- Needed: 500 a year, for a ducted underwater thruster, with no money for a die or mould.
- Task: 343 N of thrust at rest together with its duct, at about 3,700 rpm and no more than 4.5 N m. It turns clockwise for ahead, seen from astern, and also runs astern.
- Datum: the hub's front face. Distances run aft.
- Shaft: 7.97 mm. A nut 16 mm across clamps the hub at 29 mm.
- Drive: a steel dog 18 mm across bears on the datum face, with two opposed dogs 3.9 mm wide and 2.8 mm high.
- Duct: bore 111 mm from 14 mm on, wider ahead of that.
- Worst load: 700 N along the axis, either way.
- Sea water, sand and weed.

With a 111 mm bore I take 108 mm, for a tip gap of 1.5 mm. At a pitch of 135 mm I reckon on a thrust coefficient of 0.66 and a torque coefficient of 0.072. Then 343 N takes 61 turns a second and 4.0 N m, inside both limits.

There are three blades with elliptic sections, from 5 mm thick near the hub to 1.7 mm at the tip. At 700 N each blade takes 233 N, about 27 mm out from its root. Even if all of that bends the blade across its thickness, 6.3 N m on 49 mm3 is about 130 MPa; 6061-T6 yields at about 240 MPa. A 3 mm fillet joins blade and hub.

The hub is 18 x 29 mm. A slot 4 mm wide and 3 mm deep takes the dogs with play, so the faces seat first.

Without a die, I mill it from plate on both sides. It hangs in the plate by a tab at each tip, cut off last. Hard anodising guards it against salt and sand. Half of a 0.05 mm coat grows inward all round, which would take an 8 mm bore to 7.95 mm, too tight for the 7.97 mm shaft. So the bore is reamed to 8.05 mm before coating and ends at 8 mm.

CAD program (CadQuery, mm):

```python
"""Propeller."""

import math
import cadquery as cq

FIT = 0.05  # margin for picking out the blades' root edges
PROP_D = 108
PROP_PITCH = 135
BLADES = 3
HUB_D = 18
HUB_L = 29
BLADE_MID = 11.7
ROOT_R = 3
BLADE_SECTIONS = [(6, -14, 28, 5.5), (11, -19, 28, 5), (17, -28, 27, 4.3), (24, -29, 26, 3.7), (31, -26.5, 26, 3.2),
                  (38, -23, 27.5, 2.7), (44, -19, 30.5, 2.3), (49, -15, 33, 2), (55, -5, 35, 1.7)]
DOG_W = 4
DOG_H = 2.8
DOG_TURN = -52
PROP_SEAT_D = 8


def polar(r, degrees):
    return r * math.cos(math.radians(degrees)), r * math.sin(math.radians(degrees))


def turns(count, first=0):
    return [first + 360 * k / count for k in range(count)]


def blade_section(x, lead, trail, thick, count=16):
    """An elliptic section, laid along the pitch helix."""
    y0, y1 = (x * math.tan(math.radians(a)) for a in (lead, trail))
    rise = PROP_PITCH / (2 * math.pi)
    points = []
    for angle in turns(count, 270):
        along, across = polar(1, angle)
        y = y0 + (y1 - y0) * (1 - along) / 2
        slope = math.atan(rise * x / (x * x + y * y))
        points.append(cq.Vector(x, y - across * thick / 2 * math.sin(slope), BLADE_MID + rise * math.atan2(y, x) + across * thick / 2 * math.cos(slope)))
    return cq.Wire.assembleEdges([cq.Edge.makeSpline(points, periodic=True, parameters=list(range(count + 1)))])


HUB_SLOT_L, HUB_SLOT_H = HUB_D + 2 * DOG_W, DOG_H + 0.2

blade = cq.Workplane(obj=cq.Solid.makeLoft([blade_section(*row) for row in BLADE_SECTIONS]))

propeller = (
    cq.Workplane("XY", origin=(0, 0, -1.5 * HUB_L))
    .circle(HUB_D / 2)
    .extrude(3 * HUB_L)
    .rotate((0, 0, 0), (0, 0, 1), 65)
)
for turn in turns(BLADES):
    propeller = propeller.union(blade.rotate((0, 0, 0), (0, 0, 1), turn))


def is_root(edge):
    middle = edge.positionAt(0.5)
    return edge.geomType() == "BSPLINE" and math.hypot(middle.x, middle.y) < HUB_D / 2 + FIT


propeller = propeller.edges().filter(is_root).fillet(ROOT_R)

envelope = cq.Workplane("XY").circle(PROP_D / 2).extrude(HUB_L).rotate((0, 0, 0), (0, 0, 1), 60)
seat = cq.Workplane("XY").circle(PROP_SEAT_D / 2).extrude(HUB_L)
dog_slot = cq.Workplane("XY").slot2D(HUB_SLOT_L, DOG_W, DOG_TURN).extrude(HUB_SLOT_H)

result = propeller.intersect(envelope).cut(seat).cut(dog_slot)
```
